The front cover of a small closed suction impeller. It turns with the blades and brings the air in at the middle. Distances run from the face of the impeller's back plate toward the inlet.
- Impeller: PA6-GF30, 64 mm across. Nine curved blades, about 1.2 mm thick at their edges, between radii 12 and 31 mm.
- The blade edges lie on a cone: 5.2 mm high at radius 11, 3.4 mm at radius 32. Each carries a ridge for ultrasonic welding.
- Fixed inlet: bore 23.4 mm, from 7 to 9 mm. A fixed floor lies at 7 mm all round it.
- The impeller's M3 lock nut stands in the middle of the inlet, 5.5 mm across flats, from 5.5 to 9.5 mm.
- 30,000 rpm; the finished rotor is balanced, so the cover must sit central.
- 50,000 a year.

The cover has to weld to the blades, so it takes their material, PA6-GF30, and is moulded. At 100 m/s the rim's hoop stress is about 1,360 × 100² = 14 MPa, which this nylon carries easily.

The plate is 1.5 mm thick and follows the cone. Nine curved grooves, 0.4 mm deep, take the blade edges with 0.03 mm on each side. They centre the cover before the weld, and little is left to balance.

In the middle a sleeve, 20 mm inside and 22.4 mm outside, reaches into the fixed inlet and ends at 8.4 mm. The 0.5 mm gap round it holds back air that would return from the rim. The nut takes 26 mm² of the eye's 314 mm² and leaves 288 mm². Between the plates at radius 11 there are 330 mm², so the air slows by about an eighth as it turns outward, which is no sharp change of speed.

The plate clears the fixed floor by 0.7 mm at its nearest point.

CAD program (FreeCAD, mm):

```python
"""Impeller shroud. The back plate's face is z = 36, and the inlet lies below it: z is 36 less the brief's distance."""

import math
import FreeCAD as App
import Part
from FreeCAD import Vector

IMPELLER_R, EYE_R, BLADES, BLADE_T, BLADE_SWEEP = 32, 10, 9, 1.2, 62
Z_EYE = 27.6
Z_BLADE_ROOT = 31.2
Z_BLADE_TIP = 33
Z_BACK = 36
SHROUD_T = 1.5
BLADE_GROOVE = 0.4
ORIGIN, UP = Vector(0, 0, 0), Vector(0, 0, 1)


def turned(points):
    """Revolves a section of (r, z) about the upright through the origin."""
    corners = [Vector(r, 0, z) for r, z in points]
    return Part.Face(Part.makePolygon(corners + corners[:1])).revolve(ORIGIN, UP, 360)


def polar(r, angle):
    return Vector(r * math.cos(math.radians(angle)), r * math.sin(math.radians(angle)), 0)


def shroud_face(under=0.0):
    """The shroud's inner face, or a line under it, as (r, z) from the eye to the rim."""
    return [(EYE_R + 1, Z_BLADE_ROOT - under), (IMPELLER_R, Z_BLADE_TIP - under)]


def blade_outline(thick, z):
    """A round-ended slot along the blade's camber, at height z."""
    start = polar(EYE_R + 2.5, 0)
    middle = polar((EYE_R + IMPELLER_R) / 2 + 1, 0.58 * BLADE_SWEEP)
    end = polar(IMPELLER_R - 1.4, BLADE_SWEEP)
    center = Part.Circle(start, middle, end).Center
    half = thick / 2

    def beside(point, distance):
        return point + (point - center).normalize() * distance

    start_cap = start - UP.cross((start - center).normalize()) * half
    end_cap = end + UP.cross((end - center).normalize()) * half
    outline = Part.Wire([
        Part.Arc(beside(start, half), beside(middle, half), beside(end, half)).toShape(),
        Part.Arc(beside(end, half), end_cap, beside(end, -half)).toShape(),
        Part.Arc(beside(end, -half), beside(middle, -half), beside(start, -half)).toShape(),
        Part.Arc(beside(start, -half), start_cap, beside(start, half)).toShape(),
    ])
    return outline.translated(Vector(0, 0, z))


def blades(thick, under, z0=Z_BACK + 0.5):
    """The curved blades, from z0 down to a depth under the shroud's face."""
    z1 = Z_BLADE_ROOT - 1
    narrowing = 2 * (z0 - z1) * math.tan(math.radians(0.7))
    blade = Part.makeLoft([blade_outline(thick - narrowing, z1), blade_outline(thick, z0)], True, True)
    below = turned([(EYE_R + 1, Z_EYE), *shroud_face(under), (IMPELLER_R, Z_EYE)])
    # half a turn keeps the seam of the revolved face clear of the blade
    blade = blade.cut(below.rotated(ORIGIN, UP, 180))
    return [blade.rotated(ORIGIN, UP, 360 * k / BLADES) for k in range(BLADES)]


shroud = turned([(EYE_R, Z_EYE), (EYE_R + 1.2, Z_EYE), (EYE_R + 1.25, Z_BLADE_ROOT - SHROUD_T), (IMPELLER_R - 0.03, Z_BLADE_TIP - SHROUD_T), *shroud_face()[::-1], (EYE_R + 0.05, Z_BLADE_ROOT - 1)])
shroud = shroud.cut(blades(BLADE_T + 0.16, BLADE_GROOVE))  # the grooves centre the shroud within 0.03

result = shroud
Part.show(result)
```
